Two spur gears run in grease in the side of a robot's wrist, and this part closes their room. Datum: the upper gear's axis, x forward, y up, z outward from the housing's face.

- Housing face: x ±64, from y -146 to 76, its upper corners cut off from (±64, 50) to (±38, 76).
- Six M6 threads at (±51, -132), (±57, -52) and (±38, 58).
- A flat rubber gasket, 1 mm thick, lies between.
- The gears end 7 below the face.
- A grease outlet, M10 x 1, over the upper gear at (0, 28), for a plug 8 long.
- The joint must stay tight while grease is pumped in, and the cover must come off with a hex key.
- It faces sacks and dust.

A thin lid would bow between its screws, which stand up to 112 apart, and let grease past the gasket. I make it 12 thick, flat on both sides, in 6061-T6, so it stays light at the end of the arm. That thickness also holds the whole 8 mm of the outlet plug's thread.

The outline is the housing's own, 1 short at the foot, so no edge stands out to catch a sack. A laser cuts it from plate. There is nothing to form, and no pattern or mould to pay for.

The screw heads sit in counterbores 11 across and 5 deep. That leaves 7 of metal under them, and the heads stand only 1 proud. After tapping, the cover is tumbled to dull its edges and then painted.

The model, in CadQuery:

```python
"""Wrist cover. z = 0 is its underside, which lies on the gasket, 0.8 outside the housing's face once that is squeezed."""

import cadquery as cq

CLEAR = {3: 3.4, 4: 4.5, 5: 5.5, 6: 6.6, 8: 9, 10: 11, 12: 13.5, 16: 17.5, 20: 22}
PORT_D = 10  # grease ports, for DIN 71412 nipples and DIN 908 plugs

TILT_FOOT = -146
COVER_PLAN = [(-64, TILT_FOOT + 1, 14), (64, TILT_FOOT + 1, 14), (64, 50, 24), (38, 76, 24), (-38, 76, 24), (-64, 50, 24)]
COVER_BOLTS = [(side * x, y) for x, y in ((51, -132), (57, -52), (38, 58)) for side in (-1, 1)]
COVER_T = 12
COVER_PORT = (0, 28)

cover = cq.Workplane("XY").polyline([(x, y) for x, y, _ in COVER_PLAN]).close().extrude(COVER_T)
for x, y, radius in COVER_PLAN:
    cover = cover.edges(cq.selectors.NearestToPointSelector((x, y, COVER_T / 2))).fillet(radius)

cover = (
    cover.faces(">Z")
    .workplane(origin=(0, 0, COVER_T))
    .pushPoints(COVER_BOLTS)
    .cboreHole(CLEAR[6], 11, COVER_T - 7)
    .faces(">Z")
    .workplane(origin=(0, 0, COVER_T))
    .pushPoints([COVER_PORT])
    .hole(PORT_D)
)

result = cover
```
